Please design the cover under a robot's deck, round its battery and four motor cans. Datum: centre of the deck's underside, x rearwards, z up, mm.

- Deck: M3 screws reach 6 mm down at (0, ±70) and (99, ±40).
- Grommets in the deck: 24 across, 1.5 below it, at (0, ±47.5) for the motors' leads and (107, −4) for the battery's.
- Battery board: x −73 to 93, y ±41. Six cells lie across it between x ±64, their undersides at z −28.1; a shake must not free them.
- Motor cans: 24.4 across, axes at y ±62.3, z −23.5. With encoders and plugs they run from x ±63 inwards to ±22, and each gives off about 3 W at full load.
- Motor brackets: from x ±62 outwards, beyond y ±46.
- Rear panel: its ledge starts at x 111.7; leads pass to it from the board.
- Wheels: beyond y ±91.
- Floor: z −72, of which 20 mm stays free.

It comes off downwards for changing cells. 150 a year.

The cover wraps several odd shapes and carries little, so it is one PETG print, built on its floor. The walls are 1.6 mm and the floor 2.4.

It is 45.5 mm deep, which leaves 26.5 mm above the ground. A bay 90 mm wide holds the battery. Four side boxes out to y ±76.6 cover the motor cans and stop 0.3 mm short of the brackets. Their end walls are open from below the can upwards, so the tub drops straight down past the motors.

Two ribs on the floor end 0.8 mm under the cells, so a cell can't leave its holder. Four slots of 18 x 3 mm under each motor let air in.

The rear wall is only a 7 mm sill, and the leads pass over it. Two screws enter full-height bosses near the rear corners. The other two enter side lugs on 45° gussets, which print without support. All four have heat-set inserts.

The model, in build123d:

```python
"""Tub. z = 0 is its underside, 45.5 mm below the deck's; tub_z, deck_z, axle_z and power_z are heights above the ground."""

from build123d import *

BOTTOM = (Align.CENTER, Align.CENTER, Align.MIN)
SIDES = (-1, 1)
insert_d = 4
insert_depth = 9
sheet_t = 2
deck_z = 72
wheel_d = 97
axle_z = wheel_d / 2
gearbox_t = 25
can_d = 24.4
bracket_face_y = 77.5
motor_y = bracket_face_y - sheet_t
nose_boss_h = 11
tub_z, tub_t, tub_r = 26.5, 1.6, 4
tub_floor, cell_rib_y, cell_rib_t, cell_rib_gap = 2.4, 12, 2, 0.8
cover_from, cover_to, cover_y = 18, 61.7, 76.6
bay_front, bay_rear, bay_y, waist_y = -77, 111.4, 45, 62
vent_l, vent_w, vent_pitch = 18, 3, 7  # under each motor
tub_lug_y, tub_rear_screw, tub_boss_d, tub_sill, can_opening = 70, (99, 40), 9, 7, 26
tub_screws = [(0, s * tub_lug_y) for s in SIDES] + [(tub_rear_screw[0], s * tub_rear_screw[1]) for s in SIDES]
board_t = 1.6
spacer_h = 6
power_z = deck_z - spacer_h
cell_d = 18.4
cell_pitch = 21.5
cell_z = 11.3
cells_x = [(k - 2.5) * cell_pitch for k in range(6)]


def tub_section(inset):
    with BuildSketch() as sketch:
        half = [(bay_rear - inset, bay_y - inset), (cover_to - inset, bay_y - inset), (cover_to - inset, cover_y - inset), (cover_from + inset, cover_y - inset), (cover_from + inset, waist_y - inset)]
        half += [(-x, y) for x, y in half[:0:-1]] + [(bay_front + inset, bay_y - inset)]
        Polygon(*half, *[(x, -y) for x, y in half[::-1]], align=None)
        fillet([v for v in sketch.vertices() if v.X < bay_front + tub_r or abs(v.X) < cover_from + tub_r and abs(v.Y) > waist_y], tub_r - inset)
    return sketch.sketch


height = deck_z - tub_z
with BuildPart() as tub:
    extrude(tub_section(0), height)
    with BuildSketch(Plane.XY.offset(tub_floor)):
        add(tub_section(tub_t))
    extrude(amount=height, mode=Mode.SUBTRACT)
    with BuildSketch(), GridLocations(0, 2 * cell_rib_y, 1, 2):  # ribs that keep the cells in their holders
        Rectangle(len(cells_x) * cell_pitch, cell_rib_t)
    extrude(amount=power_z - board_t - cell_z - cell_d / 2 - cell_rib_gap - tub_z)
    with Locations((0, 0, axle_z - tub_z - can_d / 2 - 1)):  # openings for the motor cans
        with GridLocations(2 * cover_to - tub_t, 2 * (cover_y - tub_t) - can_opening, 2, 2):
            Box(tub_t, can_opening, height, align=BOTTOM, mode=Mode.SUBTRACT)
    with BuildSketch():  # vents under the motor cans
        with GridLocations(cover_from + cover_to + vent_pitch, 2 * motor_y - gearbox_t, 2, 2), GridLocations(vent_pitch, 0, 4, 1):
            SlotOverall(vent_l, vent_w, rotation=90)
    extrude(amount=tub_floor, mode=Mode.SUBTRACT)
    with Locations((bay_rear - tub_t / 2, 0, tub_sill)):  # open toward the rear panel
        Box(tub_t, 2 * (bay_y - tub_t), height, align=BOTTOM, mode=Mode.SUBTRACT)
    with Locations(*tub_screws[2:]):
        Cylinder(tub_boss_d / 2, height, align=BOTTOM)
    for s in SIDES:  # side lugs on 45 degree gussets
        reach = tub_lug_y + tub_boss_d / 2
        with BuildSketch(Plane.YZ):
            Polygon((s * waist_y, height), (s * reach, height), (s * reach, height - nose_boss_h), (s * waist_y, height - nose_boss_h - reach + waist_y), align=None)
        extrude(amount=tub_boss_d / 2, both=True)
    with Locations(*[(x, y, height) for x, y in tub_screws]):
        Hole(insert_d / 2, insert_depth)

result = tub.part
```
